- This is the right half of a toy unicorn's mane, including the forelock. Lamps in the head must make it glow.
- Datum: X forward, Y up, Z to the right from the mid-plane.
- It lies on the finished head, whose crown reaches Y 144, and clears a horn about 11 mm thick that starts at (54, 140.5) and leans 21 degrees forward.
- The head has two lugs on the mid-plane at (42.5, 148) and (7.8, 113.5), 1.2 mm thick on this side, with 2.6 mm holes.
- The left half brings 2.4 mm pegs through both lugs and a third at (11.3, 92.5). Each reaches 3.6 mm into this piece.
- Two 3 mm lamps shine up and back from (33.6, 141.9) and (14.2, 121.6).
- The toy's back lies below, at Y 77 to 84 between X 9 and X 19.
- No drive load; children will pull at it. 200,000 a year.

The piece has to pass light and take rough handling, so it is tinted translucent polypropylene, which is tough and bends before it cracks. It is injection moulded and drawn sideways, like a shallow mask.

Under the locks the shell is hollowed to 1.5 mm, so the lamps light it through a thin wall. Furrows and ridges in the skin draw the strands. The forelock and two further locks belong to this half alone, so the joint with the left half doesn't run through the fringe.

The inside follows the head with a 0.25 mm gap, and a wider relief round the horn lets the mane slide into place. Three sockets take the left half's pegs on crush ribs, 0.2 mm tight. Two of them end 1.3 mm from the mid-plane, so they close on the head's lugs. The mane is thus pegged to the head as well as to itself, with no screw to show through the tint.

CAD program (build123d, mm):

```python
"""Mane right."""

import cmath
import math
from bisect import bisect
from functools import cache
from itertools import accumulate
from build123d import *

RIGHT, LEFT = 1, -1
CUT = Mode.SUBTRACT
WALL = 1.5  # of the shells
DRAFT, FIT_DRAFT = 0.75, 0.6  # degrees, on bosses and ribs, and on faces that fit
LEAN = math.tan(math.radians(2))  # draft of the skins
SKIRT = 1.0  # skins run on so far under the parting plane
CRUSH, CRUSH_RIB = 0.2, 0.35  # interference of the pegs on the ribs in their sockets, and a rib's radius
HEAD = (
    [(12, 116.5),
     (17, 132.5, 17, 101, 18),
     (26, 141.3, 26, 92.3, 26, 2.2, 2),
     (37, 144, 37, 89.5, 27.8, 2.2, 2.1),
     (48, 143, 48, 90.7, 24.3, 2.1, 2.1),
     (55, 140, 56, 93.5, 18.5, 2, 2, 0.51),
     (59.5, 135.5, 60.5, 96.5, 13.9, 2, 2, 0.54),
     (62, 129, 62.5, 99.5, 11.5, 1.9, 2.1, 0.6),
     (63.5, 121.5, 64, 102, 10.5, 2, 2.2, 0.55),
     (65.3, 118.8, 65.6, 102.8, 10.1, 2.3, 2.2),
     (68.5, 118.5, 68.5, 103.7, 9.2, 2.5, 2.2, 0.45),
     (71.5, 116, 71.5, 106.7, 5.8, 2.3, 2.2, 0.45),
     (72.8, 111.8)],
    (76, 49),
    (0.6, (68.3, 115, 2.6), (67.5, 113.5, 2.6)),  # nostril
    (-0.9, (60.3, 104.6, 1.4), (61.5, 102.9, 1.7), (63, 101.8, 1.8)))  # smile
MANE_ROWS = [
    (53, 143),
    (52.5, 152, 48, 139, 6.5),
    (47, 158.5, 43, 138, 9.5),
    (38, 164.3, 37, 138, 11, 2, 2, 0.55),
    (28, 164, 31, 137, 11, 1.8, 2, 0.6),
    (15.5, 157.3, 25.5, 134, 10.5, 1.7, 2, 0.65),
    (5.5, 147.5, 21.5, 130, 10, 1.7, 2, 0.65),
    (-2, 134.5, 18, 124, 10, 1.8, 2, 0.6),
    (-4.5, 121, 17.5, 117, 10.3),
    (-2, 108.5, 18.5, 109.5, 9.8),
    (2.3, 99.5, 20, 101, 8),
    (3, 92, 19.5, 93, 9),
    (5.7, 85.5, 17.5, 87, 7),
    (12, 81.7)]
MANE_FALL = [
    (-0.7, (13, 150, 1.8), (5, 140, 2.7), (1, 124, 2.7), (4.5, 107, 2.7), (10, 99, 2.2)),
    (-0.7, (11, 136, 1.8), (7, 126, 2.7), (8.5, 112, 2.7), (14, 100, 2.5), (14.5, 91, 2.4), (10.5, 88.5, 2.2), (8.5, 93, 2))]
MANE = {
    RIGHT: (MANE_ROWS, (100, 33), *MANE_FALL, (3.2, (20, 154.5, 5), (15, 151, 6), (13, 145.5, 5)), (1.6, (8.5, 146, 3.6), (5, 140, 4), (3.5, 131, 4), (3.5, 122, 4))),
    LEFT: (MANE_ROWS, (110, 37), *MANE_FALL,
           (1.7, (36, 156, 3.6), (34, 153, 4), (33.5, 149, 3.6)),
           (1.7, (29, 156, 3.6), (27.3, 153, 4), (27, 147, 3.6)),
           (1.4, (22, 153, 3.6), (20.5, 150, 4), (20.5, 145.5, 3.6)),
           (1.1, (49, 149.5, 3), (45.5, 151.5, 3.6), (40.5, 149, 3.6)),
           (-0.6, (49, 153.5, 1.8), (44.5, 157, 2.4), (39.5, 157.5, 2.4)),
           (-0.6, (44.5, 159.8, 1.6), (39, 161.6, 2.2), (31, 160.8, 2.2), (25, 159.5, 1.8)),
           (-0.7, (20, 156, 1.8), (16, 152, 2.4), (14.5, 146, 2.2)))}
FORELOCK = (
    [(32, 163),
     (38, 162, 25, 159.5, 8),
     (44, 159.5, 24, 152.5, 15, 2.1, 2.1),
     (48.5, 155.5, 30, 142.5, 19.7, 2.2, 2.2, 0.5),
     (52, 152, 42.5, 136.5, 20.7, 2.3, 2.3, 0.5),
     (55.5, 150, 53.5, 135.8, 18.3, 2.4, 2.2, 0.48),
     (58, 149.3, 59.3, 138, 14.3, 2.4, 2.1, 0.46),
     (60.3, 149, 62.2, 142, 10.5, 2.2, 2),
     (62.8, 146.5)],
    (56, 49),
    (-0.9, (31, 159, 1.8), (31.5, 152, 2.4), (38, 145.3, 2.4), (47, 142, 2.2), (56, 142, 1.8)),
    (-0.9, (36.5, 159, 1.8), (37.5, 153, 2.4), (43.5, 148, 2.4), (51, 146, 2.2), (57, 146, 1.6)),
    (-1.1, (42, 157.5, 2), (46, 153, 2.6), (51, 150.3, 2.2)))
REAR_LOCK = ([(19, 153), (21, 149, 11.5, 150.5, 11), (21.5, 144, 10.5, 144.5, 14), (21.5, 140, 12.5, 138.5, 12), (19, 135.5)], (22, 19))
SIDE_LOCK = ([(24.3, 160.5), (27, 157.5, 18, 156.8, 9), (27.5, 153, 16, 152, 13.5), (29, 148, 18.3, 146, 13.5), (31, 144, 23, 141.7, 11.5), (28.7, 138.7)], (26, 21))
PEG_D, PEG_LENGTH, PEG_BOSS_D, PEG_STEM_D, PEG_RIB = 2.4, 3.6, 4.6, 2.7, (4, 1)  # the rib up the peg's stem: width, thickness
HORN_FOOT, HORN_SLANT = (54, 140.5), 21
HORN = [(5.9, -4), (5.3, 5.2), (4.3, 12), (2.9, 21.3)]  # radius and height at its foot, two rings and tip
HORN_RING = 0.3
FINS = [((42.5, 148), 85), ((7.8, 113.5), 187)]
FIN_THICK = 1.2
MANE_PEG, MANE_GAP = (11.3, 92.5), 0.25


def polar(at, length, way):
    """The point so far from another, in the direction way (degrees)."""
    return at[0] + length * math.cos(math.radians(way)), at[1] + length * math.sin(math.radians(way))


def bearing(a, b):
    return math.degrees(math.atan2(b[1] - a[1], b[0] - a[0]))


HORN_PLANE = Plane((*HORN_FOOT, 0)).rotated((0, 0, -HORN_SLANT))


def through(knots, values):
    """A smooth curve through the values that doesn't overshoot a step."""
    gaps = [b - a for a, b in zip(knots, knots[1:])]
    rates = [(b - a) / g for a, b, g in zip(values, values[1:], gaps)]
    slopes = [(p * h + q * g) / (g + h) for p, q, g, h in zip(rates, rates[1:], gaps, gaps[1:])]
    slopes = [math.copysign(min(abs(s), 2.5 * abs(p), 2.5 * abs(q)), s) for s, p, q in zip(slopes, rates, rates[1:])]
    slopes = [2 * rates[0] - slopes[0], *slopes, 2 * rates[-1] - slopes[-1]]

    def value(s):
        k = min(bisect(knots, s), len(gaps)) - 1
        t, g = (s - knots[k]) / gaps[k], gaps[k]
        return (1 - t) ** 2 * ((1 + 2 * t) * values[k] + t * g * slopes[k]) + t * t * ((3 - 2 * t) * values[k + 1] + (t - 1) * g * slopes[k + 1])

    return value


def spaced(items, steps, count):
    """So many items at even distances along a chain of them."""
    run, out = [0, *accumulate(steps)], []
    for i in range(count):
        k = min(bisect(run, s := run[-1] * i / (count - 1)), len(steps)) - 1
        out.append(tuple(a + (b - a) * (s - run[k]) / steps[k] for a, b in zip(items[k], items[k + 1])))
    return out


def arch(x, y, turn, half, high, full_a, full_b, crown, count):
    """Points on one section, from foot a over the crown to foot b."""
    points = []
    for k in range(count):
        t = math.pi / 2 * (1 - math.cos(math.pi * k / (count - 1)))
        full, reach = (full_a, crown) if t < math.pi / 2 else (full_b, crown - 1)
        c, s = abs(math.cos(t)), abs(math.sin(t))
        r = (c**full + s**full) ** (-1 / full)
        across = half * (2 * crown - 1 - 2 * reach * r * c)
        points.append((x + across * math.cos(turn), y + across * math.sin(turn), (high + SKIRT) * r * s - SKIRT))
    return points


def arches(rows, along, across):
    """Sections at even steps from tip to tip. Widths and heights are blended as squares, which rounds the tips."""
    ways = [complex(r[2] - r[0], r[3] - r[1]) for r in rows[1:-1]]
    turns = accumulate((cmath.phase(b / a) for a, b in zip(ways, ways[1:])), initial=cmath.phase(ways[0]))
    table = [((r[0] + r[2]) / 2, (r[1] + r[3]) / 2, t, abs(w / 2) ** 2, (r[4] + SKIRT) ** 2, *r[5:], *(2, 2, 0.5)[len(r) - 5 :]) for r, w, t in zip(rows[1:-1], ways, turns)]
    table = [(*rows[0], table[0][2], 0, 0, *table[0][5:]), *table, (*rows[-1], table[-1][2], 0, 0, *table[-1][5:])]
    knots = [0, *accumulate(math.dist(a[:2], b[:2]) for a, b in zip(table, table[1:]))]
    curves = [through(knots, column) for column in zip(*table)]

    def section(s, count):
        x, y, turn, half, high, *shape = (curve(s) for curve in curves)
        return arch(x, y, turn, math.sqrt(max(half, 0)), math.sqrt(max(high, 0)) - SKIRT, *shape, count)

    fine = [knots[-1] * (1 - math.cos(math.pi * k / 800)) / 2 for k in range(801)]
    fine = [(s, ends) for s in fine if (ends := section(s, 3))[1][2] > -0.4 * SKIRT]
    steps = [sum(map(math.dist, a, b)) for (_, a), (_, b) in zip(fine, fine[1:])]
    sections = [section(s, 161) for s, in spaced([(s,) for s, _ in fine], steps, along)]
    return [spaced(points, list(map(math.dist, points, points[1:])), across) for points in sections]


def relief(x, y, strokes):
    """How far ridges (+) and furrows (-) lift the skin there. A stroke is (lift, (x, y, half width), ...)."""
    total, p = 0, complex(x, y)
    for lift, *beads in strokes:
        nearest = 1
        for (ax, ay, ar), (bx, by, br) in zip(beads, beads[1:]):
            a, way = complex(ax, ay), complex(bx - ax, by - ay)
            t = min(max(((p - a) / way).real, 0), 1)
            nearest = min(nearest, abs(p - a - t * way) / (ar + (br - ar) * t))
        total += lift * (1 - nearest**2) ** 2
    return total


def flowing(stroke):
    """The stroke with its corners rounded off."""
    lift, *beads = stroke
    if len(beads) > 2:
        curves = [through(range(len(beads)), column) for column in zip(*beads)]
        beads = [tuple(curve(k / 4) for curve in curves) for k in range(4 * len(beads) - 3)]
    return lift, *beads


def net(form, grow=0.0, plain=False):
    """The points of a skin, grown outward (+) or inward (-); plain leaves its strokes off."""
    rows, (along, across), *strokes = form
    grid, strokes = arches(rows, along, across), [] if plain else [flowing(s) for s in strokes]

    def normal(i, j):
        u = Vector(grid[min(i + 1, along - 1)][j]) - Vector(grid[max(i - 1, 0)][j])
        return u.cross(Vector(grid[i][min(j + 1, across - 1)]) - Vector(grid[i][max(j - 1, 0)])).normalized()

    def point(i, j):
        (x, y, z), (nx, ny, nz) = grid[i][j], normal(i, j) * outward
        lift = grow + relief(x, y, strokes)
        z += lift * nz * min(1, (z + SKIRT) / (2 * SKIRT))
        return x + nx * (lift - LEAN * z), y + ny * (lift - LEAN * z), z

    outward = math.copysign(1, normal(along // 2, across // 2).Z)
    return [[point(i, j) for j in range(across)] for i in range(along)]


def skin(form, grow=0.0, plain=False):
    """The solid half body of a form."""
    grid = net(form, grow, plain)
    for end in (0, -1):  # the two end sections are flat, so that they can be capped
        a, b, count = Vector(grid[end][0]), Vector(grid[end][-1]), len(grid[end]) - 1
        grid[end] = [a + (b - a) * (1 - math.cos(t)) / 2 + Vector(0, 0, 0.4 * SKIRT * math.sin(t)) for t in (math.pi * k / count for k in range(count + 1))]
    return Solid.make_loft([Wire([Edge.make_spline(p, parameters=list(range(len(p)))), Edge.make_line(p[-1], p[0])]) for p in grid])


def post(at, d, z0, z1, flare=DRAFT):
    """A round post along Z, d across at z0. It widens toward z1 by flare (degrees)."""
    plane, high = Plane((*at, z0), z_dir=(0, 0, z1 - z0)), abs(z1 - z0)
    return Solid.make_cone(d / 2, d / 2 + high * math.tan(math.radians(flare)), high, plane) if flare else Solid.make_cylinder(d / 2, high, plane)


def block(x0, x1, y0, y1, z0, z1, flare=DRAFT):
    """A block with these sides at z0. It widens toward z1 by flare (degrees)."""
    levels = (z0, 0), (z1, abs(z1 - z0) * math.tan(math.radians(flare)))
    return Solid.make_loft([Wire.make_polygon([(x0 - g, y0 - g, z), (x1 + g, y0 - g, z), (x1 + g, y1 + g, z), (x0 - g, y1 + g, z)]) for z, g in levels], ruled=True)


def under():
    """All that lies under the parting plane."""
    return Solid.make_box(260, 260, 25, Plane((-140, -80, -25)))


def peg_boss(at, side, foot=0, toward=None):
    """The right half's socket, or the left half's stem with the peg that is pressed into it. A socket has three ribs that crush, or is a slot toward the peg that locates."""
    with BuildPart() as boss:
        if side == RIGHT:
            add(post(at, PEG_BOSS_D, foot, 32))
            with BuildSketch(Plane.XY.offset(foot)), Locations(at):
                if toward in (None, at):
                    Circle(PEG_D / 2 + 0.1)
                    with PolarLocations((PEG_D - CRUSH) / 2 + CRUSH_RIB, 3):
                        Circle(CRUSH_RIB, mode=CUT)
                else:
                    SlotCenterToCenter(0.6, PEG_D - CRUSH, rotation=bearing(at, toward))
            extrude(amount=15, taper=FIT_DRAFT, mode=CUT)
        else:
            wide, thick = PEG_RIB
            add([post(at, PEG_STEM_D, foot, 32, FIT_DRAFT), post(at, PEG_D, foot + 1, -foot, 0), post(at, PEG_D, -foot, -foot - PEG_LENGTH, -FIT_DRAFT)])
            add(block(at[0] - thick / 2, at[0] + thick / 2, at[1] - wide / 2, at[1] + wide / 2, foot, 32, FIT_DRAFT))
            chamfer(boss.edges().sort_by(Axis.Z)[0], 0.3)
    return boss.part


def horn(grow=0.0):
    """A cone with a round tip, stepped at its two rings."""
    tip, top = HORN[-1]
    rings = [(r + grow - step, h + step / 2) for r, h in HORN[1:-1] for step in ((0,) if grow else (0, HORN_RING))]
    with BuildPart() as cone:
        with BuildSketch(HORN_PLANE):
            with BuildLine():
                flank = Polyline((0, HORN[0][1]), (HORN[0][0] + grow, HORN[0][1]), *rings, (tip + grow, top))
                cap = ThreePointArc(flank @ 1, polar((0, top - 0.3), tip + grow, 48), (0, top + tip + grow - 0.3))
                Line(cap @ 1, flank @ 0)
            make_face()
        revolve(axis=Axis(HORN_PLANE.origin, HORN_PLANE.y_dir))
    return cone.part.rotate(Axis(HORN_PLANE.origin, HORN_PLANE.y_dir), 90)


def mane_forms(side):
    return [MANE[side], FORELOCK, SIDE_LOCK, REAR_LOCK] if side == RIGHT else [MANE[side]]


@cache
def mane_outside(side):
    with BuildPart() as mane:
        for form in mane_forms(side):
            add(skin(form))
    return mane.part


@cache
def mane_inside(side):
    """The mane's hollow, and the head and horn that it lies on."""
    with BuildPart() as room:
        for form in mane_forms(side):
            add(skin(form, -WALL))
        add(skin(HEAD, MANE_GAP, plain=True))
        add(horn(MANE_GAP + 0.2))
        add(HORN_PLANE * block(-1, 20, -8, 20, -2, HORN[0][0], -5))
        add(under())
        add([*(peg_boss(at, side, FIN_THICK + 0.1) for at, _ in FINS), peg_boss(MANE_PEG, side)], mode=CUT)
    return room.part


outside = mane_outside(RIGHT)
inside = mane_inside(RIGHT)

with BuildPart() as shell:
    add(outside)
    add(Solid.make_box(250, 250, 15, Plane((-135, -75, -15 - SKIRT / 2))))
    add(inside, mode=CUT)

result = shell.part
```
